A belt axis needs a mount that holds its NEMA 23 motor (57 mm square, pilot 38.1, M4 threads on a 47.14 mm square, shaft 21 mm long) and lets it slide 8 mm inward and 2 mm outward to fit and tension the belt. Taking z = 0 at the front of a 10 mm wall, the pulley's underside lies at z = 3 and the belt's middle at z = 12, where it pulls with 110 N; the wall has a window 82 x 65 mm and takes four M5 screws on 28 x 78 mm, both centred 3 mm inward of the motor's working place, and behind the wall there is room 100 mm across. On one axis in three, posts at the same screw points replace the wall, and carry the mount from behind, at z = -16; 900 mounts are needed a year.

The shaft is the difficulty. On a flat 6 mm plate behind the wall, the motor's face would lie at z = -16 and its shaft would end at z = 5, short of the belt's middle. So the plate is a hat: its brim bears on the wall's back, and its crown passes through the window and carries the motor's face at z = -1. The belt then pulls 13 mm from that face, 110 x 13 = 1.4 N m.

The section is constant, so at 900 a year I extrude it in 6063 and saw it into 58 mm lengths. Pilot, slots and holes come from one set-up. The crown is 64 mm wide outside, for the 65 mm window, and 58 inside for the motor. Its 4 mm skin takes countersunk M4 heads, which end flush with its face. Four slots of 16 x 6 in the 6 mm brim give the 10 mm of adjustment.

The part in FreeCAD (millimetres):

```python
"""Motor plate."""

import math

import FreeCAD as App
import Part
from FreeCAD import Vector

CLEARANCE = {3: 3.4, 4: 4.5, 5: 5.5, 6: 6.6, 8: 9, 10: 11}
COUNTERSINK = 2.24  # head of ISO 10642, in diameters


def grid(xs, ys):
    return [(x, y) for x in xs for y in ys]


def pair(size, middle=0):
    return middle + size, middle - size


SEAT_WALL = 10
WHEEL_Z0 = 3
MOTOR_SIDE = 57
MOTOR_PILOT = 38.1
MOTOR_HOLES = grid(pair(23.57), pair(23.57))
MOTOR_PLATE, PLATE_WALL, PLATE_SKIN, PLATE_INSIDE = (58, 96, 6), 3, 4, MOTOR_SIDE / 2 + 0.5
MOTOR_Z, PLATE_Z = WHEEL_Z0 - PLATE_SKIN, -SEAT_WALL - MOTOR_PLATE[2]
SLACKEN, TIGHTEN, PLATE_SLOTS = 8, 2, grid(pair(14), pair(39))  # the belt passes over the flanges once the motor is 6.4 inward


def countersink(shape, places, size, level, depth):
    """Drills down from the level and sinks the heads."""
    radius, head = CLEARANCE[size] / 2, COUNTERSINK * size / 2
    sink = head - radius
    for x, y in places:
        shape = shape.cut(Part.makeCylinder(radius, depth, Vector(x, y, level - depth)))
        shape = shape.cut(Part.makeCone(radius, head, sink, Vector(x, y, level - sink)))
    return shape


def outline(points, x):
    """A face across the x axis through square corners (y, z, radius)."""
    corners = [Vector(x, y, z) for y, z, radius in points]
    arcs = []
    for i, corner in enumerate(corners):
        radius = points[i][2]
        back = (corners[i - 1] - corner).normalize()
        ahead = (corners[(i + 1) % len(corners)] - corner).normalize()
        middle = corner + (back + ahead) * (radius * (1 - math.sqrt(0.5)))
        arcs.append((corner + back * radius, middle, corner + ahead * radius))
    edges = []
    for i, arc in enumerate(arcs):
        edges.append(Part.LineSegment(arcs[i - 1][2], arc[0]).toShape())
        edges.append(Part.Arc(*arc).toShape())
    return Part.Face(Part.Wire(edges))


def symmetric(half):
    """Corners of a whole outline from those on one side."""
    return half + [(-y, z, radius) for y, z, radius in reversed(half)]


def slot(x, y, z, length, width):
    """A face with round ends, long in x."""
    r, s = width / 2, (length - width) / 2
    a, b = Vector(x - s, y - r, z), Vector(x + s, y - r, z)
    c, d = Vector(x + s, y + r, z), Vector(x - s, y + r, z)
    return Part.Face(Part.Wire([
        Part.LineSegment(a, b).toShape(),
        Part.Arc(b, Vector(x + s + r, y, z), c).toShape(),
        Part.LineSegment(c, d).toShape(),
        Part.Arc(d, Vector(x - s - r, y, z), a).toShape(),
    ]))


def motor_plate_section():
    """A hat: its brim is screwed behind the seat wall, and its crown carries the motor just under the pulley."""
    brim, outside = MOTOR_PLATE[1] / 2, PLATE_INSIDE + PLATE_WALL
    return outline(symmetric([(outside, WHEEL_Z0, 1), (outside, -SEAT_WALL, 0.5), (brim, -SEAT_WALL, 1), (brim, PLATE_Z, 1), (PLATE_INSIDE, PLATE_Z, 1), (PLATE_INSIDE, MOTOR_Z, 0.5)]), -MOTOR_PLATE[0] / 2)


def motor_pilot():
    return Part.makeCylinder((MOTOR_PILOT + 0.4) / 2, PLATE_SKIN, Vector(0, 0, MOTOR_Z))  # NEMA 23 pilot


def tension_slots():
    return [slot(x, y, PLATE_Z, SLACKEN + TIGHTEN + 6, 6).extrude(Vector(0, 0, MOTOR_PLATE[2])) for x, y in PLATE_SLOTS]


def make_motor_plate():
    plate = motor_plate_section().extrude(Vector(MOTOR_PLATE[0], 0, 0))
    plate = plate.cut(motor_pilot())
    plate = countersink(plate, MOTOR_HOLES, 4, WHEEL_Z0, PLATE_SKIN)
    return plate.cut(tension_slots())


result = make_motor_plate()
Part.show(result)
```
